- Closes the front of a cart's battery bay and carries two small obstacle sensors.
- Opening: 510 wide, 385 high. Datum: middle of its lower edge.
- Tapped M5 bosses, level with the frame's front face, at x = +/-243, heights 12 and 373.
- Each sensor sits on a bracket with M5 screws at x = +/-197 and +/-233, height 60. Its cable comes through a 12 mm hole in the bracket at x = +/-215, height 40.5.
- A third bracket, 50 mm wide, is screwed to the rail above the opening at x = 0. It lies flat on that rail and hangs 23 mm into the opening.
- Sensor and bracket weigh under 0.2 kg a side; their aim must not shift.
- Workshop air, in full view. 100 a year.

Nothing here needs depth, so the panel is a flat 2 mm sheet of 5052 aluminium, laser cut and powder coated. At 509 x 384 mm its outline stays 0.5 mm inside the opening's edges all round; it lies on the bosses, so it stands 2 mm proud of the frame.

Four 5.5 mm holes meet the bosses. The sensors' holes are the same size and lie within 70 mm of the lower corner screws, where the sheet is well held, so their aim stays steady. Behind each cable hole of the brackets the panel has a 13 mm hole, 1 mm larger, so that its edge cannot touch the cable if the parts sit slightly off.

The third bracket must lie on the rail and not on the sheet. A notch in the top edge, 52 mm wide and 23.5 mm deep, clears it by 1 mm at each side and below. The panel can so be taken off with that sensor left in place.

The part in FreeCAD (millimetres):

```python
"""Front panel. The origin is the middle of the opening, 192.5 above the middle of its lower edge; y points up, and the back lies on z = 0."""

import FreeCAD as App
import Part
from FreeCAD import Vector

P = 30
CORNER_BOSS = 12
WIDTH = 570
SIDE = WIDTH / 2
IN_Y = SIDE - P
Z_FLOOR = 225
Z_TRAY = 640
BAY_H = Z_TRAY - Z_FLOOR - P
BAY_Z = (Z_TRAY + Z_FLOOR) / 2
PANEL_T = 2
PANEL_GAP = 0.5
CLEAR = {3: 3.4, 4: 4.5, 5: 5.5, 6: 6.6, 8: 9}
EYE_W = 50
EYE_BACK = 48
EYE_HOLES = (18, 38)
EYE_CABLE, EYE_CABLE_HOLE = 18.5, 12
EYE_Y, EYE_LOW, EYE_HIGH = 215, 262, Z_TRAY - EYE_HOLES[1]


def grid(a, b, about=(0, 0)):
    return [(about[0] + i * a / 2, about[1] + k * b / 2) for i in (-1, 1) for k in (-1, 1)]


def rounded_plate(width, height, radius, thickness, y):
    """A plate centred on x = 0, with its lower edge at y and its upright edges rounded."""
    box = Part.makeBox(width, height, thickness, Vector(-width / 2, y, 0))
    return box.makeFillet(radius, [e for e in box.Edges if e.BoundBox.ZLength > thickness / 2])


def panel(width, height, holes, hole=CLEAR[5], thickness=PANEL_T):
    sheet = rounded_plate(width, height, 2, thickness, -height / 2)
    return sheet.cut([Part.makeCylinder(hole / 2, thickness, Vector(x, y, 0)) for x, y in holes])


def corner_holes(width, height):
    """Where an opening has its tapped bosses, from its middle."""
    return grid(width - 2 * CORNER_BOSS, height - 2 * CORNER_BOSS)


sheet = panel(2 * (IN_Y - PANEL_GAP), BAY_H - 2 * PANEL_GAP, corner_holes(2 * IN_Y, BAY_H))

# the upper sensor's bracket sits on the rail behind
cuts = [rounded_plate(EYE_W + 2, EYE_BACK, 1, PANEL_T, EYE_HIGH - BAY_Z - 1)]
for x in (-EYE_Y, EYE_Y):
    y = EYE_LOW - BAY_Z
    cuts.append(Part.makeCylinder(EYE_CABLE_HOLE / 2 + 0.5, PANEL_T, Vector(x, y + EYE_CABLE, 0)))
    for dx in (-EYE_HOLES[0], EYE_HOLES[0]):
        cuts.append(Part.makeCylinder(CLEAR[5] / 2, PANEL_T, Vector(x + dx, y + EYE_HOLES[1], 0)))

result = sheet.cut(cuts)
Part.show(result)
```
